A lever trips our pump's air valve, some 500 times a minute. Datum: its pivot axis; y towards the rod.

- Pivot: two round seats, 2.7 mm across, between 14.3 and 17.3 mm either side of centre.
- Rod collar at y = 39: a 9.5 mm barrel with a 5.2 mm groove between 16 mm flanges. The lever swings 17.7° each way, and at the end of each swing it lands on a flange, with an estimated 670 N. The flanges are acetal and want flat contact.
- Spring cap: rocks on a round edge, 1.5 mm thick, at y = 29.3, and pushes with up to 109 N. The spring, 15 mm across, stands between this edge and the pivot.
- A shuttle 18 mm wide fills the middle up to y = 7.

The cavity is 41 mm wide and ends at y = 59. Greased, in damp air. 6,000 a year.

The landing blow decides the material: stainless 420, hardened to 46 HRC. Round pivots, a round edge and shaped lobes would be slow to machine, so the lever is metal injection moulded, parted through its middle.

Two legs, 28 mm over their outsides, pass the shuttle. They are 2.5 mm thick and 4 mm wide, and widen from y = 8, once clear of it. At the spring 15.8 mm is left between them. Their stress is estimated at 370 MPa, against a fatigue limit of about 450, and needs an endurance run.

Trunnions of 2.5 mm run in the seats. A 1.5 mm web carries the round edge and forks round the barrel with a 10 mm mouth.

Each prong has a lobe, 5 mm thick for the 5.2 mm groove and pointed both ways. Its flanks slope at 17.7°, so they lie flat on the flange at the moment of landing. The points also help the fork find the groove at assembly.

The model, in CadQuery:

```python
"""Forked lever."""

from math import asin, cos, degrees, radians, sin, tan
import cadquery as cq

SLIM = 0.55
SHEET = 1.5
COLLAR_D = 9.5
COLLAR_L = 17
CAVITY = (41.4, 41, 7.5)
FACE_Y = 32.5
PIVOT_Y, TRUNNION_D, TRUNNION_L, LEVER_W, LEVER_LEG, LOBE_D, FORK_W = 39, 2.5, 3, 28, 4, 5, 15.8
LEG_T, LEG_KNEE, LEG_BLEND = TRUNNION_D, 8, 0.4  # the lever's legs take the blow at the end of each snap, and widen once past the shuttle
TOP_Y = 9.7
LOBE_TIP = 0.8
REACH = (CAVITY[0] - COLLAR_L) / 2 - FACE_Y * tan(radians(SLIM))  # each snap ends with the collar flat on the cavity's wall, short of the rod's shoulder
LANDING = degrees(asin(REACH / PIVOT_Y))

w, leg, rod, edge, fork, notch = LEVER_W / 2, LEVER_W / 2 - LEVER_LEG, PIVOT_Y, PIVOT_Y - TOP_Y, COLLAR_D / 2 + 0.25, FORK_W / 2
lobe, flank = LOBE_D / 2, radians(LANDING)

# Forked web, with a round lower edge
web = (
    cq.Workplane("XY")
    .polyline([
        (notch, edge), (notch, rod), (fork, rod), (fork, rod - 6),
        (-fork, rod - 6), (-fork, rod), (-notch, rod), (-notch, edge),
    ])
    .close()
    .extrude(SHEET / 2, both=True)
    .edges("|Z")
    .edges(cq.selectors.BoxSelector((-fork - 1, rod - 7, -1), (fork + 1, rod - 5, 1)))
    .fillet(3)
)
round_edge = cq.Workplane("YZ", origin=(-notch, edge, 0)).circle(SHEET / 2).extrude(2 * notch)

# Legs
side_leg = (
    cq.Workplane("XY")
    .polyline([(leg, 0), (w, 0), (w, rod + 1), (notch, rod + 1), (notch, edge - 4), (leg, LEG_KNEE)])
    .close()
    .extrude(LEG_T / 2, both=True)
    .edges("|Z and >X and >Y")
    .fillet(3)
)
lever = web.union(round_edge).union(side_leg).union(side_leg.mirror("YZ"))

# Blend where the web meets the legs
lever = (
    lever.edges()
    .filter(
        lambda e: abs(abs(e.Center().x) - notch) < 1e-3
        and abs(e.Center().z) < LEG_T / 2 - 0.1
        and edge - SHEET < e.Center().y < rod + 0.5
    )
    .fillet(LEG_BLEND)
)

# Trunnions and lobes
s, c = sin(flank), cos(flank)
tip = (lobe - LOBE_TIP) / s  # centre of the lobe's rounded tip
for side in (-1, 1):
    trunnion = (
        cq.Workplane("YZ", origin=(side * leg, 0, 0))
        .circle(TRUNNION_D / 2)
        .extrude(side * (LEVER_LEG + TRUNNION_L))
    )
    cam = (
        cq.Workplane("YZ", origin=(side * fork, rod, 0))
        .moveTo(-lobe * s, lobe * c)
        .threePointArc((0, lobe), (lobe * s, lobe * c))
        .lineTo(tip + LOBE_TIP * s, LOBE_TIP * c)
        .threePointArc((tip + LOBE_TIP, 0), (tip + LOBE_TIP * s, -LOBE_TIP * c))
        .lineTo(lobe * s, -lobe * c)
        .threePointArc((0, -lobe), (-lobe * s, -lobe * c))
        .lineTo(-tip - LOBE_TIP * s, -LOBE_TIP * c)
        .threePointArc((-tip - LOBE_TIP, 0), (-tip - LOBE_TIP * s, LOBE_TIP * c))
        .close()
        .extrude(side * (notch - fork))
    )
    lever = lever.union(trunnion).union(cam)

result = lever
```
